The left wing of a simulator's cockpit needs a rear wall that runs from the tub to the wing tip and closes the space between two skins. A spar further forward takes most of the bending. Ten are needed a year.

Distances count outward from the cockpit's middle, heights from the wing's mid-height.
- The tub's side is upright, at 275 mm. Four M8 bolts in a vertical row at −75, −22, +32 and +85 mm.
- The wall leaves the tub 54° forward of straight outward.
- The skins' inner faces are at ±33 mm at 548 mm out. Toward the tub the upper rises at 20° and the lower falls at 32°. Both are screwed on with M5.
- Wing tip: M8 screws at 508, 524 and 540 mm, height 0.
- Rib: M5 screws at 312, 349, 386, 423 and 460 mm, height −25 mm.

The tub and both skins lie at an angle to this wall, and a folded sheet can follow each surface with a flange of its own. That avoids machined wedges and separate angle strips.

It is laser-cut from 5 mm sheet and bent three times. The foot turns 36° to lie flat on the tub, and has four 9 mm holes. The upper lip turns about 74° and the lower about 65°, so that each lies flush under its skin. The lips are 26 mm wide beyond the bend, with seven M5 threads each; 5 mm of metal holds them without nuts, which could not be reached once the wing is closed. Between the bends the wall narrows from about 312 mm at the tub to 48 mm at the tip.

The bends have a 7 mm inner radius. 5052-H32 takes that in 5 mm sheet, where 6061-T6 might crack. As the two skins slope differently, this web cannot be turned over for the right wing.

CAD program (FreeCAD, mm):

```python
"""Left wing web: the right wing's web is drawn, and mirrored in the last line.

x runs along the wall's front face from the foot's bend, which begins 277.3 mm from the cockpit's middle.
y runs up, with the wing's mid-height at y = 1140.
"""

import math
import FreeCAD as App
import Part
from FreeCAD import Vector

CLEAR = {3: 3.4, 4: 4.5, 5: 5.5, 6: 6.6, 8: 9, 10: 11, 12: 13.5, 20: 22}  # ISO 273 medium
NODE_Z = 1140
TUB_W = 275
WING_T = 5
WING_R = 7
WING_TIP = 548
WING_LIP = 26
WING_ROOT = (1045, 1245)
WING_FOOT = 36
WING_Y, WING_HEADING, LIP_SCREWS = -200, 54, 7  # this web: its root, fore and aft; its angle to straight outward; screws in each lip
WING_SLOPES = (20, 32)
TIP_T = 64
TIP_FROM = 485
TIP_SCREWS = (508, 524, 540)
WING_BOLTS = (20, 73, 127, 180)
RIB_Z = 1115
RIB_SCREWS = (312, 349, 386, 423, 460)
X = Vector(1, 0, 0)
Z = Vector(0, 0, 1)


def cos(angle):
    return math.cos(math.radians(angle))


def sin(angle):
    return math.sin(math.radians(angle))


def panel(wire, holes=()):
    """One flat of a bent sheet, standing on z = 0. holes: (x, y, diameter)."""
    flat = Part.Face(wire).extrude(Z * WING_T)
    return flat.cut([Part.makeCylinder(diameter / 2, WING_T, Vector(x, y, 0)) for x, y, diameter in holes])


def flange(length, width, holes, corner):
    mid = corner * (1 - math.sqrt(0.5))
    p = [
        Vector(0, 0, 0),
        Vector(length, 0, 0),
        Vector(length, width - corner, 0),
        Vector(length - corner, width, 0),
        Vector(corner, width, 0),
        Vector(0, width - corner, 0),
    ]
    edges = [
        Part.LineSegment(p[0], p[1]),
        Part.LineSegment(p[1], p[2]),
        Part.Arc(p[2], Vector(length - mid, width - mid, 0), p[3]),
        Part.LineSegment(p[3], p[4]),
        Part.Arc(p[4], Vector(mid, width - mid, 0), p[5]),
        Part.LineSegment(p[5], p[0]),
    ]
    return panel(Part.Wire([edge.toShape() for edge in edges]), holes)


def fold_edge(a, b):
    angle = math.degrees(math.atan2(b[1] - a[1], b[0] - a[0]))
    return App.Placement(Vector(a[0], a[1], 0), App.Rotation(Z, angle))


def folded(a, b, angle, beyond):
    """A bend and the flat beyond it, which lies left of a to b. A positive angle folds up."""
    length = math.dist(a, b)
    centre = Vector(0, 0, WING_T + WING_R if angle > 0 else -WING_R)
    section = Part.Face(Part.makePolygon([
        Vector(0, 0, 0), Vector(0, 0, WING_T), Vector(length, 0, WING_T), Vector(length, 0, 0), Vector(0, 0, 0),
    ]))
    bend = section.revolve(centre, X * angle, abs(angle))
    piece = bend.fuse(beyond.rotated(centre, X, angle))
    return piece.transformed(fold_edge(a, b).toMatrix())


def along_web(x):
    """How far along the rear web it has come x from the middle of the tub."""
    return (x - WEB.Base.x) / cos(WING_HEADING)


def skin_place(side):
    """A point on the inner face of the right wing's upper (1) or lower (-1) skin, and the way outward."""
    slope = WING_SLOPES[side < 0]
    return Vector(WING_TIP, 0, NODE_Z + side * (TIP_T / 2 + 1)), Vector(sin(slope), 0, side * cos(slope))


def web_edge(side, along):
    """The point where the bend of a lip begins, and the lip's angle."""
    origin, normal = skin_place(side)
    origin = WEB.inverse().multVec(origin)
    normal = WEB.Rotation.inverted().multVec(normal)
    height = (normal.dot(origin) - WING_R - WING_T - normal.x * along + normal.z * WING_R) / normal.y
    return (along, height), -math.degrees(math.acos(normal.z))


def web_lip(side):
    """A lip's bend from a to b, its angle, and its screws."""
    (a, angle), (b, _) = [web_edge(side, along_web(x)) for x in (TUB_W + 42, TIP_FROM - 8)[::side]]
    return a, b, angle, [(16 + (math.dist(a, b) - 32) * i / (LIP_SCREWS - 1), WING_LIP - 10) for i in range(LIP_SCREWS)]


WEB = App.Placement(
    Vector(TUB_W + (WING_T + WING_R) * (1 - sin(WING_HEADING)), WING_Y, 0),
    App.Rotation(
        Vector(cos(WING_HEADING), sin(WING_HEADING), 0),
        Z,
        Vector(sin(WING_HEADING), -cos(WING_HEADING), 0),
        "ZXY",
    ),
)
FOOT_FOLD = ((0, WING_ROOT[0]), (0, WING_ROOT[1]), 90 - WING_HEADING)
WEB_HOLES = {8: [(along_web(x), NODE_Z) for x in TIP_SCREWS], 5: [(along_web(x), RIB_Z) for x in RIB_SCREWS]}


def make_right_wing_web():
    tip = along_web(WING_TIP - 3)
    corners = [Vector(*web_edge(side, along)[0], 0) for side, along in ((-1, 0), (-1, tip), (1, tip), (1, 0))]
    web = panel(
        Part.makePolygon(corners + corners[:1]),
        [(x, y, CLEAR[size]) for size, holes in WEB_HOLES.items() for x, y in holes],
    )
    folds = []
    for side in (1, -1):
        a, b, angle, screws = web_lip(side)
        lip = flange(math.dist(a, b), WING_LIP, [(x, y, 5) for x, y in screws], corner=4)
        folds.append(folded(a, b, angle, lip))
    foot = flange(WING_ROOT[1] - WING_ROOT[0], WING_FOOT, [(x, WING_FOOT - 15, CLEAR[8]) for x in WING_BOLTS], corner=6)
    folds.append(folded(*FOOT_FOLD, foot))
    return web.multiFuse(folds).removeSplitter()


result = make_right_wing_web().mirror(Vector(0, 0, 0), Z)
Part.show(result)
```
